With x measured along the shoulder axis from a toy's middle, this piece joins a moving link to an arm: the link's 4.2 mm eye lies from x 21.2 to 23.7, 10 mm in front of the axis, and the torso's two halves close 10.24 mm bores round the axis in ribs at x 27.7 to 29.4 and 33.3 to 34.5. The arm is also made of two halves, which close round the outer end from x 36.5; its flange is 17.5 mm across up to x 40, its stub 9.4 mm beyond, and its seam leans 40 degrees from upright, mirrored on the other side of the toy. It swings 16.1 degrees with the link's eye going up and 14.5 with it going down, passes two 0.8 mm leads with their plug already fitted, and bears 0.34 N m of twist and a 90 N pull on the hand, whose line passes 9 mm behind the axis; 200,000 a year serve both shoulders.

Acetal slides well in the torso's bores, and one moulding can be journal, lever and key together. The journal is 10 mm thick. A 13 mm collar between the two ribs stops the arm from being pulled out.

The lever is 3.2 mm thick and carries a 4 mm pin. At 90 x 9 / 10 = 81 N, 1.4 mm from the lever's face, the pin bends with 18 MPa.

The arm is driven by a four-sided key, 11.6 across flats and 2.7 thick. Two of its flats stand square to the seam on either side of the toy, so torque doesn't prise the arm's halves apart and one mould serves both shoulders. A 6.5 mm shank with a bead at its end continues into the stub.

A plug won't go through a bore, so the leads lie in an open slot about 2 mm wide. It weakens the shank, which needs the arm's stub round it under the 90 N pull; that has to be tested.

CAD program (FreeCAD, mm):

```python
"""Shoulder lever. Shoulder journal with its lever. A collar takes a pull on the arm; the hand's leads are laid in an open slot, with their plug on."""

import FreeCAD as App
import Part
from FreeCAD import Vector
from math import cos, radians, sin, tan

X, Y = Vector(1, 0, 0), Vector(0, 1, 0)  # the robot faces -Y; +X is its left
LEAD_IN = 0.3  # chamfer on bores and shaft ends
SHOULDER_X = 36.2
ARM_FORWARD = 40
FLANGE_T = 3.8
STUB_R = 4.7
ARM_WALL = 1.4
LEVER_L, LEVER_X, LEVER_T, LEVER_PIN_R, LEVER_PIN_X, LEVER_R, WIRE_SLOT = 10, 24.1, 3.2, 2, 21.7, 5, 2
LEVER_KEY, LEVER_KEY_X, LEVER_KEY_T, LEVER_KEY_R, LEVER_COLLAR_X, LEVER_COLLAR_R = 11.6, 36.5, 2.7, 7.5, 33, 6.5
LEVER_NECK_X, LEVER_NECK_R, LEVER_BEAD_X, LEVER_BEAD_R, LEVER_END_X = 45.9, 2.2, 47.4, 3.1, 48.5


def outline(corners, x):
    """A face through corners (y, z, radius), square to X."""
    points = [Vector(x, y, z) for y, z, _ in corners]
    ends = []
    for k, (point, corner) in enumerate(zip(points, corners)):
        a = (point - points[k - 1]).normalize()
        b = (points[(k + 1) % len(points)] - point).normalize()
        bend = a.getAngle(b)
        radius = corner[2]
        reach = radius * tan(bend / 2)
        middle = point + (b - a).normalize() * (radius / cos(bend / 2) - radius)
        ends.append((point - a * reach, middle, point + b * reach, radius))
    edges = []
    for k, (start, middle, end, radius) in enumerate(ends):
        edges.append(Part.LineSegment(ends[k - 1][2], start).toShape())
        if radius:
            edges.append(Part.Arc(start, middle, end).toShape())
    return Part.Face(Part.Wire(edges))


def prism(points, way):
    """A polygon extruded along Y or X."""
    return Part.Face(Part.makePolygon(points + points[:1])).extrude(way * 60)


def turned(profile):
    """A solid of revolution about X through (radius, x) points, closed along the axis."""
    points = [Vector(profile[0][1], 0, 0), *(Vector(x, r, 0) for r, x in profile), Vector(profile[-1][1], 0, 0)]
    return Part.Face(Part.makePolygon(points + points[:1])).revolve(Vector(0, 0, 0), X, 360)


def lever_disc(low, high, radius):
    """A drafted disc on the shoulder's axis; x is measured from the robot's middle."""
    return turned([(LEVER_R - 0.5, low), (radius, low + 0.12), (radius, high - 0.12), (LEVER_R - 0.5, high)])


def lever_key():
    """Two of its flats stand square to either arm's seam, so that torque doesn't prise the halves apart."""
    y, z = (LEVER_KEY / 2 / part(radians(ARM_FORWARD)) for part in (sin, cos))
    flats = prism([Vector(0, y, 0), Vector(0, 0, z), Vector(0, -y, 0), Vector(0, 0, -z)], X)
    return flats.common(lever_disc(LEVER_KEY_X, LEVER_KEY_X + LEVER_KEY_T, LEVER_KEY_R))


def lever_shank():
    """It takes the bending in the arm's stub; the bead behind its neck takes a pull only."""
    r = STUB_R - ARM_WALL - 0.06
    return turned([(r + 1, LEVER_KEY_X + LEVER_KEY_T - 0.5), (r, SHOULDER_X + FLANGE_T + 3.3), (r, LEVER_NECK_X - 0.05),
                   (LEVER_NECK_R, LEVER_NECK_X), (LEVER_NECK_R, LEVER_BEAD_X),
                   (LEVER_BEAD_R, LEVER_BEAD_X + 0.05), (LEVER_BEAD_R, LEVER_END_X)])


def wire_slot():
    """It opens in the middle of one of the key's flats, away from the corners that bear the torque."""
    ends = []
    for reach in (0, LEVER_END_X):
        a, b = (s / 2 + reach * tan(radians(0.6)) for s in (WIRE_SLOT - 0.2, 10))
        ends.append(Part.makePolygon([Vector(LEVER_END_X + 0.5 - reach, i * a, 4.1 + j * b)
                                      for i, j in ((1, 1), (-1, 1), (-1, -1), (1, -1), (1, 1))]))
    return Part.makeLoft(ends, True, True).rotated(Vector(0, 0, 0), X, -ARM_FORWARD)


plate = outline([(5.8, 0, 0), (5.7, 5.7, 5.5), (-3, 5.7, 5), (-LEVER_L - 3, 1.9, 2.4), (-LEVER_L - 3, -1.9, 2.4), (-3, -5.7, 5), (5.7, -5.7, 5.5)],
                LEVER_X - 1).extrude(X * (LEVER_T + 2))
# Both faces are drafted from the middle
faces = [Vector(LEVER_X + x, -30, z) for x, z in ((0, 0), (0.1, 7), (LEVER_T - 0.1, 7), (LEVER_T, 0), (LEVER_T - 0.1, -7), (0.1, -7))]
plate = plate.common(prism(faces, Y))

pin = Part.makeCylinder(LEVER_PIN_R, LEVER_X - LEVER_PIN_X + 1, Vector(LEVER_PIN_X, -LEVER_L, 0), X)
pin = pin.makeChamfer(LEAD_IN, [e for e in pin.Edges if e.BoundBox.XMax < LEVER_PIN_X + 0.01])

journal = Part.makeCylinder(LEVER_R, LEVER_KEY_X - LEVER_X - 0.5, Vector(LEVER_X + 1, 0, 0), X)
collar = lever_disc(LEVER_COLLAR_X - 1.8, LEVER_COLLAR_X, LEVER_COLLAR_R)

lever = plate.multiFuse([pin, journal, lever_key(), collar, lever_shank()]).removeSplitter()
result = lever.cut(wire_slot())
Part.show(result)
```
